A steel post clamps each face of a transformer's laminated yokes. We need the piece between post and yoke, 600 a year. It must insulate one from the other, as the core is earthed at one point only.

Heights are from the yoke's middle. The yoke is 1,124 mm high. Its joints with the limbs, at 0 and ±493 mm, all need pressure; aim at a quarter of the load on the middle one. The studs give 38.5 kN in all, but they pass outside the yoke, at -587.5 and +631 mm. The straight post is a steel angle, 152.4 x 101.6 x 9.5 mm, with its long leg along the yoke's face. It stands 8 mm from the yoke and covers it from its back edge to 115 mm in.

Steel tie plates, 60 x 5 mm, cross between post and yoke at the three joints. They hook onto the post and must not touch the core. Glass tape bands, 19 x 1 mm, wrap yoke and pad at ±104, ±199, ±294 and ±389 mm, and must not take the clamping load.

Studs outside the yoke's ends would bow a straight post away from the middle joint. The pad is therefore 8 mm thick over its middle 208 mm and 7 mm elsewhere. The post bends over this 1 mm crown until it also bears on both ends. I estimate that the middle joint then gets about a quarter of the load, which is still to be tested.

The material is GPO-3, an insulating laminate, cut on a CNC router from 8 mm sheet. At 108 mm wide the pad stays under the post.

Three grooves, 61 mm wide, take the tie plates. Their floors are 2 mm thick and keep the steel off the core. Eight grooves, 22 mm wide, take the bands. Their floors are at 5.5 mm, so a 1 mm band lies 0.5 mm below the lower lands and the post presses only on the pad.

Stress is low. Even with all 38.5 kN on one outermost land, the smallest, it is 38,500 / (38.5 x 108) = 9.3 MPa.

CAD program (CadQuery, mm):

```python
"""Clamp pad. The tie plates and the yoke's bands lie in its grooves. The post presses on the lands at all three joints.

The origin is the middle of the pad's yoke side. The brief's heights run along y, and z points to the post.
"""

import cadquery as cq

SIDES = (-1, 1)
CLAMP_Y = 140
LIMB_W = 138
STACK_Y = 132
CORE_Z = 907
LIMB_PITCH = 493
COIL_Z = [CORE_Z + k * LIMB_PITCH for k in (-1, 0, 1)]
WINDOW_Z = [CORE_Z + s * LIMB_PITCH / 2 for s in SIDES]
CORE_H = 2 * LIMB_PITCH + LIMB_W
TIE_W = 60
TIE_T = 5
PAD_W, PAD_T, TIE_GROOVE = 108, CLAMP_Y - STACK_Y, TIE_W + 1
CROWN = 1  # a pad's middle stands proud, and the studs bend the post over it onto both ends
LINER_T = PAD_T - CROWN - TIE_T
YOKE_BAND_PITCH = 95
YOKE_BANDS = 4
YOKE_BAND_Z = [(k - (YOKE_BANDS - 1) / 2) * YOKE_BAND_PITCH for k in range(YOKE_BANDS)]  # from a window's middle
BAND_GROOVE, PAD_GROOVE_DEPTH, CROWN_L = 22, 2.5, LIMB_PITCH + 2 * YOKE_BAND_Z[0]
UP = (True, True, False)

tie_grooves = (
    cq.Workplane("XY", origin=(0, 0, LINER_T))
    .pushPoints([(0, z - CORE_Z) for z in COIL_Z])
    .box(PAD_W, TIE_GROOVE, PAD_T, centered=UP)
)
band_grooves = (
    cq.Workplane("XY", origin=(0, 0, PAD_T - PAD_GROOVE_DEPTH))
    .pushPoints([(0, z + up - CORE_Z) for z in WINDOW_Z for up in YOKE_BAND_Z])
    .box(PAD_W, BAND_GROOVE, PAD_GROOVE_DEPTH, centered=UP)
)

result = (
    cq.Workplane("XY")
    .box(PAD_W, CORE_H, PAD_T - CROWN, centered=UP)
    .union(cq.Workplane("XY").box(PAD_W, CROWN_L, PAD_T, centered=UP))
    .cut(tie_grooves)
    .cut(band_grooves)
)
```
